- One of a pair that guides the tool plate of an air slide.
- Datum: the plate's rear face, slide retracted; distances rearward.
- Plate: a seat 12.75 mm across and 3.2 deep, with a 1/4-20 screw that reaches 13.4 into the shaft.
- Dry PTFE-lined bearings, 12.75 bore, fill 7.0 to 38.8 and 68.1 to 99.9. Total play should stay below 0.1 mm.
- A clamp collar, 12.7 bore and 10.3 wide, sits from 145.0 and stops the 38.1 stroke.
- Side load 9.8 N, acting 111 mm ahead of the front bearing's mouth at full stroke.
- Ten cycles a minute over two shifts, in dust and oil mist.
- The maker can't harden steel. Free space ends at 180 mm.
- Needed: 2,000 a year.

Wear against dry liners asks for a hard, fine surface, and the maker can't harden. So the shaft is cut from stock that is sold hardened and ground; only its ends are worked.

Half-inch shafting of the 12.67 mm class leaves 0.076 of play in the bearings. Strength isn't critical: 9.8 x 111 x 6.34 / 1,267 = 5.4 N/mm² at the bearing's mouth.

It is 169.8 long, from the floor of the plate's seat to 11 mm behind the collar. The front end is faced square to the ground skin, because it seats in the plate.

The core is soft enough to tap. The 1/4-20 thread is 16 deep in a 20 mm hole, so the screw's 13.4 never bottoms. Both ends have 0.8 chamfers.

CAD program (FreeCAD, mm):

```python
"""Guide shaft. Its front end lies on z = 0, the floor of the plate's seat, 3.175 ahead of the plate's rear face; z runs rearward."""

import FreeCAD as App
import Part
from FreeCAD import Vector

IN = 25.4
UNC_1_4_D, UNC_1_4_DRILL = IN / 4, 5.1
PLATE_T = 0.62 * IN
SHAFT_SEAT = IN / 8
RETRACTED_L = 7.18 * IN
SHAFT_D, SHAFT_L, SHAFT_CHAMFER = 0.499 * IN, RETRACTED_L - PLATE_T + SHAFT_SEAT, 0.8
SHAFT_TAP, SHAFT_DRILL = 16.0, 20.0

shaft = Part.makeCylinder(SHAFT_D / 2, SHAFT_L)
shaft = shaft.makeChamfer(SHAFT_CHAMFER, [e for e in shaft.Edges if isinstance(e.Curve, Part.Circle)])
tap = Part.makeCylinder(UNC_1_4_D / 2, SHAFT_TAP)
drill = Part.makeCylinder(UNC_1_4_DRILL / 2, SHAFT_DRILL - SHAFT_TAP, Vector(0, 0, SHAFT_TAP))
shaft = shaft.cut(tap.fuse(drill))

result = shaft
Part.show(result)
```
